A carton gripper has one sliding jaw. This piece joins the jaw plate, its air cylinder and four linear carriages. Datum: the jaw plate's inner face and the carriages' top plane.

- Carriages: centres 86.6 and 146.6 mm behind the jaw plate, 25.5 mm each side of centre; each has four M3 threads on 25 × 20 mm, the 25 across.
- Cylinder: axis 40 mm up, parallel to the travel, body behind this piece. Its four M5 threads, on a 26 mm square standing on its corner, also hold the 8 mm jaw plate.
- A fixed block, 15 mm wide, stands up through the carriages' plane on the centreline, from 105 mm back. The jaw moves 10 mm toward it and 30 mm away.
- Side plates stand 84 mm apart.

The cylinder pulls with up to 285 N. The carton pushes back up to 173 mm below the carriages' tops. Forty a year.

Cylinder and carton form a couple: 285 N × (40 + 173) mm = 61 N m. The carriages take it over 60 mm, 500 N each. The yoke has to pass it on without letting the jaw sag, so it is an L milled in 6061: a foot 12 mm thick, an upright of 10 mm, and a 4 mm fillet in the corner.

It is 82 mm wide, 1 mm clear of each side plate. The foot is slotted 18 mm wide from its free end, which leaves 1.5 mm beside the fixed block and 30 mm ahead of it with the jaw fully in. Across the slot and the first row of screw holes the foot still has about 50 mm of width. The stress there is 61,000 / 1,210 = 50 MPa.

The cylinder's screws pass through the upright. A fifth M5 thread in the foot's end holds the jaw plate low down, where the couple pulls it away. Black anodised.

The model, in CadQuery:

```python
"""Jaw yoke. The jaw plate's inner face lies at y = -103.6, the carriages' tops at z = 29; +y points back, toward the fixed block, and z up."""

import math
import cadquery as cq

CARTON = (294, 194, 255)
FRAME_WIDTH = 84
RAIL_X = 25.5
CARRIAGE, CARRIAGE_Y, CARRIAGE_HOLES = (32, 42, 16), (-17, 43), (25, 20)
JAW_Z = (-252, 93)
PAD = 3
PAD_PLATE = 4
JAW_INSIDE = CARTON[1] / 2 + PAD + PAD_PLATE - 0.4
BASE_PLATE_Z = (5, 13)
YOKE, YOKE_FOOT, YOKE_END, YOKE_FILLET, YOKE_WIDTH, YOKE_FORK = 10, 12, 58, 4, FRAME_WIDTH - 2, (18, -30)      # the fork: width, and where its round end begins
CYLINDER_Z = 69
CYLINDER_HOLES = 26
PITCH = {3: 0.5, 4: 0.7, 5: 0.8, 6: 1, 8: 1.25, 10: 1.5, 12: 1.75, 16: 2}
CLEAR = {3: 3.4, 4: 4.5, 5: 5.5, 6: 6.6, 8: 9, 10: 11}
TAP_DRILL = {3: 2.5, 4: 3.3, 5: 4.2, 6: 5, 8: 6.8, 10: 8.5, 12: 10.2, 16: 14}


def both(v):
    return (-v, v)


YOKE_Z = BASE_PLATE_Z[1] + CARRIAGE[2]
JAW_FLAT = cq.Workplane("XZ", origin=(0, -JAW_INSIDE, 0))       # the jaw plate's inner face: x across the travel, y up, z away from the yoke
DIAMOND = [(CYLINDER_HOLES / 2 ** 0.5 * math.cos(a), CYLINDER_Z + CYLINDER_HOLES / 2 ** 0.5 * math.sin(a)) for a in (0, math.pi / 2, math.pi, -math.pi / 2)]
HEEL_SCREW = (0, YOKE_Z + YOKE_FOOT / 2)

y, top, (fork, fork_y) = -JAW_INSIDE, YOKE_Z + YOKE_FOOT, YOKE_FORK
foot = [(x + dx, cy + dy) for x in both(RAIL_X) for cy in CARRIAGE_Y
        for dx in both(CARRIAGE_HOLES[0] / 2) for dy in both(CARRIAGE_HOLES[1] / 2)]

yoke = (
    cq.Workplane("YZ")
    .polyline([(y, YOKE_Z), (YOKE_END, YOKE_Z), (YOKE_END, top), (y + YOKE, top), (y + YOKE, JAW_Z[1]), (y, JAW_Z[1])])
    .close()
    .extrude(YOKE_WIDTH / 2, both=True)
    .edges("|X")
    .edges(cq.selectors.NearestToPointSelector((0, y + YOKE, top)))
    .fillet(YOKE_FILLET)
)

yoke = yoke.cut(
    cq.Workplane("XY", origin=(0, YOKE_END, YOKE_Z))
    .slot2D(2 * (YOKE_END - fork_y) + fork, fork, 90)
    .extrude(YOKE_FOOT)
)

# carriages
yoke = yoke.copyWorkplane(cq.Workplane("XY", origin=(0, 0, top))).pushPoints(foot).hole(CLEAR[3])

# cylinder, and the heel's tapped hole
yoke = (
    yoke.copyWorkplane(JAW_FLAT)
    .pushPoints(DIAMOND)
    .hole(CLEAR[5], YOKE)
    .pushPoints([HEEL_SCREW])
    .hole(5, 13.5)
    .pushPoints([HEEL_SCREW])
    .hole(TAP_DRILL[5], 13.5 + 3 * PITCH[5])
)

result = yoke
```
